A servo hangs with its output horn down and turns the robot above it, by pushing against the fixed base. This piece joins the horn to a flat spring coupling on the base. Needed: ten a year.

Requirements, from the horn's face downward:

- The horn is 28 mm across and 4 mm thick, with eight M2.5 threads at every 45° on a 22 mm circle. A boss, 10.9 mm across, stands 2.5 mm proud at its middle.
- The coupling lies 13 mm below the horn's face. It has 2.8 mm holes on a 22 mm circle at 8, 90, 180 and 270°, and is fitted last, from below.
- A sleeve with a 30 mm bore turns round the piece and must not touch it.
- The torque is 1.8 N m in use, and 6 N m if the servo's limit is lost.

Two screw patterns share one 22 mm circle, so they take turns. Four clearance holes at 45, 135, 225 and 315° go to the horn, and four M2.5 threads between them take the coupling. The thread at 8° makes the coupling fit one way only.

The horn's screws sit in 5 mm wells, 8.5 mm deep, which hide their heads from the coupling. The 4.5 mm floor lets an M2.5 x 8 screw reach 3.5 mm into the 4 mm horn. At 6 N m, each of the four screws must hold 6 / (4 x 0.011) = 136 N.

The outside is 29.2 mm, 0.4 mm clear of the sleeve, and still leaves 1.1 mm of wall beside the wells. An 11 mm bore clears the horn's boss. Aluminium is strong enough and quick to cut: face, rim and bore are turned in one chucking, and the holes follow on the mill.

The model, in CadQuery:

```python
"""Pan hub. It stands on the coupling's face, z = 0; z points up, to the horn's face at 13, and angles are as seen from above."""

import math

import cadquery as cq

M25_CLEAR = 2.8
M3_THREAD, M3_DRILL = 7.5, 9  # depths of a blind tapped hole
EDGE = 0.4
KEY_TURN = 8  # the first of the eight places, a thread for the coupling, stands so many degrees on, so that the coupling fits one way only
HORN_CIRCLE = 22
HORN_SCREWS = 8
SLEEVE_BORE = 30
HUB_D, HUB_H, HUB_BORE, HUB_FLOOR = SLEEVE_BORE - 0.8, 13, 11, 4.5  # it runs clear of the sleeve
HEAD_WELL_D = 5


def keyed(circle, count, start=0):
    """Places evenly round a circle, but for the first."""
    angles = [math.radians(start + 360 * k / count + KEY_TURN * (k == 0)) for k in range(count)]
    return [(circle / 2 * math.cos(a), circle / 2 * math.sin(a)) for a in angles]


HUB_PLACES = keyed(HORN_CIRCLE, HORN_SCREWS)
LEAF_INNER = HUB_PLACES[::2]
HUB_FIXINGS = HUB_PLACES[1::2]


hub = (
    cq.Workplane("XY")
    .circle(HUB_D / 2)
    .circle(HUB_BORE / 2)
    .extrude(HUB_H)
    .edges("%CIRCLE")
    .chamfer(EDGE)
)
hub = (
    hub.pushPoints(HUB_FIXINGS)
    .circle(M25_CLEAR / 2)
    .cutBlind(HUB_H)
    .pushPoints(HUB_FIXINGS)
    .circle(HEAD_WELL_D / 2)
    .cutBlind(HUB_H - HUB_FLOOR)
)
hub = (
    hub.pushPoints(LEAF_INNER)
    .circle(2.5 / 2)
    .cutBlind(M3_THREAD)
    .pushPoints(LEAF_INNER)
    .circle(2.05 / 2)
    .cutBlind(M3_DRILL)
)

result = hub
```
